- Joins the main gear of a model helicopter to a one-way clutch.
- Datum: rotor axis, z = 0 at the clutch's lower face.
- Clutch: 15 x 35 x 11 mm. This part must pass 9 N m into its outer ring without slipping.
- Gear: a plastic web from z = 2.5 to 6.5 mm with a 41.05 mm centre hole and six 3.4 mm holes on a 24 mm radius.
- The gear is a wearing part and must come off downward with the clutch left in place.
- A pulley that turns at a different speed in a glide has its underside at z = 12.5.
- The mesh also pushes the gear sideways with about 170 N.
- Yearly need: 1,000.

The gear must drop away downward, so the hub's flange lies on top of the web and the screws come up from below. The flange is 55 mm across and 5.5 mm thick, with six M3 threads right through. At 24 mm radius 9 N m puts 63 N on each screw.

A 41 mm spigot fits the gear's centre hole and keeps it true, so the sideways push doesn't rest on the screws alone. The wall round the clutch is 3 mm there.

The clutch is pressed in from below. Its bore is 34.96 mm, an interference of 0.04 mm, which has to carry the torque by friction. A lip 1 mm thick at the top stops the ring at the right height. The hub ends at z = 12, 0.5 mm below the pulley.

It is turned and bored from 6061-T6 in two chuckings, with bore and spigot cut in the same one so that they run true, then tapped in a jig and anodised.

The model, in OpenSCAD:

```openscad
// Gear hub, drawn at its height in the helicopter: the brief's z = 0 lies at CLUTCH_Z = 136.5 here.

$fn = 96;

TIGHT = 0.04;
GEAR_Z = 135.5;
GEAR_W = 11;
GEAR_WEB = 4;
GEAR_SCREW_R = 24;
CLUTCH_D = 35;
CLUTCH_L = 11;
CLUTCH_BORE = CLUTCH_D - TIGHT;
CLUTCH_Z = 136.5;
HUB_SPIGOT = 41;
CLUTCH_TOP = CLUTCH_Z + CLUTCH_L;
WEB_Z = GEAR_Z + (GEAR_W - GEAR_WEB) / 2;
HUB_FLANGE = WEB_Z + GEAR_WEB;  // the flange lies over the gear's web, so that the gear unscrews downward
HUB_TOP = CLUTCH_TOP + 1;
GEAR_HUB = [
    [CLUTCH_BORE / 2, CLUTCH_Z],
    [HUB_SPIGOT / 2, CLUTCH_Z],
    [HUB_SPIGOT / 2, HUB_FLANGE],
    [27.5, HUB_FLANGE],
    [27.5, HUB_TOP],
    [16, HUB_TOP],
    [16, CLUTCH_TOP],
    [CLUTCH_BORE / 2, CLUTCH_TOP]
];
eps = 0.01;

module hub() {
    difference() {
        rotate_extrude() polygon(GEAR_HUB);
        for (a = [0 : 60 : 300])
            rotate([0, 0, a])
                translate([GEAR_SCREW_R, 0, HUB_FLANGE - eps])
                    cylinder(d = 3, h = HUB_TOP - HUB_FLANGE + 2 * eps);
    }
}

hub();
```
